A laboratory water bath at up to 45 °C needs its left end wall, through which the bath is also drained.

- The floor is 332 mm deep from front to back. Front and back walls, each 8 mm thick, stand on its edges, and this wall closes the end between them.
- A cover plate rests 181 mm above the floor.
- The drain coupling has an M16 thread, 22 mm long. Its centre is 105 mm behind the wall's middle and 14 mm above the floor. A 26 mm gasket, squeezed to 1.6 mm, seals on each face, and a nut inside needs at least 10 mm of thread.
- Water may stand to the top.
- Analysts look through the bath, and it must not leak at the joints with its clear plastic neighbours.
- Make 200 a year.

Clear acrylic lets the analyst see in, and solvent cement joins it to acrylic neighbours with a sealed seam. The wall is a plain rectangle, 316 x 181 mm, milled to its outline from 8 mm sheet so that the cemented edges are straight and square.

Water to the top gives, even if the wall stood alone on its floor joint, 9.7 N m per metre of width. In 8 mm that is 0.9 MPa, far below what acrylic bears for years. The thickness also suits the drain: 22 - 8 - 3.2 leaves 10.8 mm of thread for the nut.

The only hole is 16.5 mm for the M16 coupling, 14 mm above the floor. The gasket's lower edge then clears the floor joint by 1 mm, so the drain sits as low as it can.

CAD program (CadQuery, mm):

```python
"""Tank left wall, lying flat on its outer face: x runs from the wall's middle toward the back, y is the height over the floor.
DRAIN_Z and FLOOR_TOP are heights over the bench."""

import cadquery as cq

DECK = 50
PAD_T = 2
TANK_D = 332
TANK_WALL = 8
WALL_H = 181
TANK_Z = DECK + PAD_T
FLOOR_TOP = TANK_Z + TANK_WALL
PORT_HOLE = 16.5
DRAIN_Y = 105
DRAIN_Z = 74

length = TANK_D - 2 * TANK_WALL

result = (
    cq.Workplane("XY")
    .box(length, WALL_H, TANK_WALL, centered=(True, False, False))
    .faces(">Z")
    .workplane(origin=(0, 0, 0))
    .pushPoints([(DRAIN_Y, DRAIN_Z - FLOOR_TOP)])
    .hole(PORT_HOLE)
)
```
